Under every bar of a mallet instrument hangs an aluminium tube of 33 mm bore, open at the top, and this piece closes it below. Its upper face ends the air column, so it is pushed up from the lower end until the note is loudest, and must then stay there and seal: the slightest leak kills the resonance. At least 12 mm of tube remains below that face. The load is only its own weight, the air's pressure and the shaking of transport. An instrument has 37 tubes, all of one bore; that makes 14,800 a year.

The plug must slide under a firm push, then hold and seal without glue, in stock tube whose bore varies a little. A thin springy cup does that, and 14,800 a year pays for an injection mould. I choose polypropylene, which is tough and flexes without cracking.

The closed face is on top, 1.2 mm thick and flat, to end the air column cleanly. It is 32.4 mm across, so it enters the 33 mm bore without force. The skirt then widens to 33.6 mm, 0.6 mm over the bore, and its last 3 mm are cylindrical: that band presses on the tube all round and makes the seal. The skirt's rim is 1.2 mm thick, thin enough to give way to a tight tube.

The cup is 8 mm high, which keeps it straight in the bore and inside the 12 mm available. It is open below, so a rod can push it up, and its inside widens toward the opening, so the mould's core draws out.

The model, in FreeCAD:

```python
"""Plug. A cup whose thin skirt springs against the bore; it is pressed up the tube until the air column is in tune."""

import FreeCAD as App
import Part
from FreeCAD import Vector

TUBE_D = 35
TUBE_WALL = 1
TUBE_BORE = TUBE_D - 2 * TUBE_WALL
PLUG_H = 8
PLUG_WALL = 1.2
PLUG_BAND = 3
PLUG_TIGHT = 0.6

r, lean = (TUBE_BORE + PLUG_TIGHT) / 2, 0.6

profile = Part.makePolygon([
    Vector(0, 0, 0),
    Vector(r - lean, 0, 0),
    Vector(r, 0, PLUG_BAND - PLUG_H),
    Vector(r, 0, -PLUG_H),
    Vector(r - PLUG_WALL, 0, -PLUG_H),
    Vector(r - PLUG_WALL - lean, 0, -PLUG_WALL),
    Vector(0, 0, -PLUG_WALL),
    Vector(0, 0, 0),
])

result = Part.Face(profile).revolve(Vector(0, 0, 0), Vector(0, 0, 1), 360)
Part.show(result)
```
